Behind a ward robot's head sits a projector, covered by a flap that a person lifts by a grip. Design the flap. Datum: the head's upright axis at the floor; d backward, z up, x across (mm).
- Head skin: radius 201.5 at z 766, 189 at 822, 177 at 858, 166.5 at 886, a smooth curve.
- Opening: x ±47, z 782 to 881, corners 12.
- Hinge axis: d 161, z 864. Brackets 1.5 thick stand outside x ±40 and take 2.9 screws along the axis. They reach 5 above, before and behind the axis, with corners of 3.
- Grip: a hollow cup, 67 x 20 with corners of 4 at its inner end, tapering 0.6° outward. It goes in from behind and is glued, centred 72 below the hinge, square to a plane through the hinge axis that leans in 15°. Its inner end stands 6.5 outside that plane.
- Shut, the lower edge meets a lip at d 195, up to z 785.
- It opens 90°. A visor inside the head sweeps a ball of radius 165, centred at d −16, z 816.
- 2,000 a year.

The flap continues the head's curve, so it is cut from the same skin form and injection-moulded in ABS with a 2.5 mm wall. It leaves 0.8 mm at the sides and below and 2 mm above, where its edge turns inward.

That upper edge is the tight spot. It stands only 15 mm above the hinge, so as the flap opens it stays about 5.7 mm outside the visor's ball. The two can move in any order. The brackets are tighter still: at about 25° open, the skin's inside passes 5.8 mm from the hinge axis, just as far out as their corners reach, so it rubs. Their designer is asked to round their upper ends to a radius of 5 mm, which leaves 0.8 mm.

Two cheeks reach in to the hinge line and take the screws, with 2.3 mm holes. Such thick lumps would sink the visible face as they cool. A small pocket between each hole and the skin wouldn't be enough: 4.5 to 5.6 mm of solid plastic would remain from the pocket to the face, about twice the wall. So a slot, cored from behind down to the skin, splits each cheek into two walls. They are 1.6 mm thick at the skin, about two thirds of its own wall, and a little thinner at the screw. The screws are 13 mm long to grip both walls. That is only 2.8 mm of thread in all, so they must be driven gently. The model doesn't include the brackets.

The grip's socket has the grip's own taper and a collar behind the skin. Glue holds the grip against pull and push. The taper alone wouldn't: the socket's mouth is at most 0.05 mm a side smaller than the grip's inner end, less than mouldings scatter, so a pull could draw an unglued grip out. Two slides form the holes in the cheeks, and their pins pass through the cores of the slots.

CAD program (CadQuery, mm):

```python
"""Head flap. Its origin is on the hinge axis, midway across: x runs across, y up the flap, which leans in 15 degrees, and z outward.

The head's skin and the flap's outline are drawn from the head's axis at the floor, with z up and depth d toward -y, and then
turned into the flap's frame.
"""

import math
import cadquery as cq

HEIGHT = 1000
COVER = 2.5
DRAFT = 1
INSIDE, OUTSIDE = 60, 300  # depths between which a cut through a cover runs
PILOT = 2.3
DOME = [(201.5, 766), (189, 822), (177, 858), (166.5, 886), (152, 913), (122, 950), (86, 977), (48, 993.5), (0, HEIGHT)]
FLAP = (46.2, 782.8, 879, 11)  # half width, low, high, corner radius
FLAP_TILT = 15
FLAP_D, FLAP_Z = 161, 864  # its hinge, so far out and up that its upper edge swings clear of the open visor
TAB_V = -72
TAB = (67, 20)
TAB_ROOT = 6.5
FLAP_CHEEK = 40


def tan(degrees):
    return math.tan(math.radians(degrees))


def polar(r, degrees):
    return r * math.cos(math.radians(degrees)), r * math.sin(math.radians(degrees))


def rounded(width, height, r):
    return cq.Sketch().rect(width, height).vertices().fillet(r)


def in_flap_frame(body):
    """A body drawn in the head's frame, turned into the flap's."""
    return body.translate((0, FLAP_D, -FLAP_Z)).rotate((0, 0, 0), (1, 0, 0), FLAP_TILT - 90)


def prism():
    """The flap's outline, run through the cover."""
    half, low, high, r = FLAP
    return (
        cq.Workplane("XZ", origin=(0, -INSIDE, (low + high) / 2))
        .rect(2 * half, high - low)
        .extrude(OUTSIDE - INSIDE)
        .edges("|Y")
        .fillet(r)
    )


def crown(off=0):
    """The whole head, before its face is cut away."""
    line = cq.Edge.makeSpline([cq.Vector(*p) for p in DOME], [cq.Vector(-tan(11), 1), cq.Vector(-1, 0)])
    points = [line.positionAt(k / 12) + line.tangentAt(k / 12).cross(cq.Vector(0, 0, 1)) * off for k in range(12)]
    points.append(cq.Vector(0, HEIGHT + off))
    return (
        cq.Workplane("YZ")
        .spline(
            points,
            tangents=[line.tangentAt(k) * line.Length() for k in (0, 1)],
            parameters=[k / 12 for k in range(13)],
            scale=False,
        )
        .lineTo(0, points[0].y)
        .close()
        .revolve(360, (0, 0), (0, 1))
    )


def flap_form(off):
    return in_flap_frame(crown(off))


def tab_socket():
    """The tapered hole through which the tab is pushed from behind."""
    return (
        cq.Workplane("XY", origin=(0, TAB_V, TAB_ROOT - 5))
        .placeSketch(rounded(TAB[0] + 0.2, TAB[1] + 0.2, 4.1))
        .extrude(30, taper=0.6)
    )


def cheek_hole(side):
    """The hinge screw's hole, through both walls of a cheek."""
    return cq.Workplane("YZ", origin=(side * (FLAP_CHEEK + 1), 0, 0)).circle(PILOT / 2).extrude(-side * 8)


behind = (
    cq.Workplane("XY", origin=(0, TAB_V, TAB_ROOT + 4))
    .placeSketch(rounded(TAB[0] + 3.6, TAB[1] + 3.6, 5.8))
    .extrude(20, taper=-DRAFT)
)
# Two cheeks take the hinge screws
for side in (-1, 1):
    cheek = (
        cq.Workplane("YZ", origin=(side * FLAP_CHEEK, 0, 0))
        .moveTo(*polar(3.2, -3))
        .lineTo(4.5, 25)
        .lineTo(-4.5, 25)
        .lineTo(*polar(3.2, 183))
        .threePointArc((0, -3.2), polar(3.2, -3))
        .close()
        .extrude(-side * 6.8)
    )
    behind = behind.union(cheek)
# A slot down to the skin splits each cheek into two thin walls, which keep the face from sinking
behind = behind.cut(
    cq.Workplane("XY", origin=(0, 0, -4))
    .rect(2 * FLAP_CHEEK - 12.4, 20)
    .pushPoints([(side * (FLAP_CHEEK - 3.2), 0) for side in (-1, 1)])
    .rect(3.6, 20)
    .extrude(30, taper=DRAFT)
)

flap = (
    flap_form(0)
    .cut(flap_form(-COVER).cut(behind))
    .intersect(in_flap_frame(prism()))
    .cut(tab_socket())
    .cut(cheek_hole(-1))
    .cut(cheek_hole(1))
)

result = flap
```
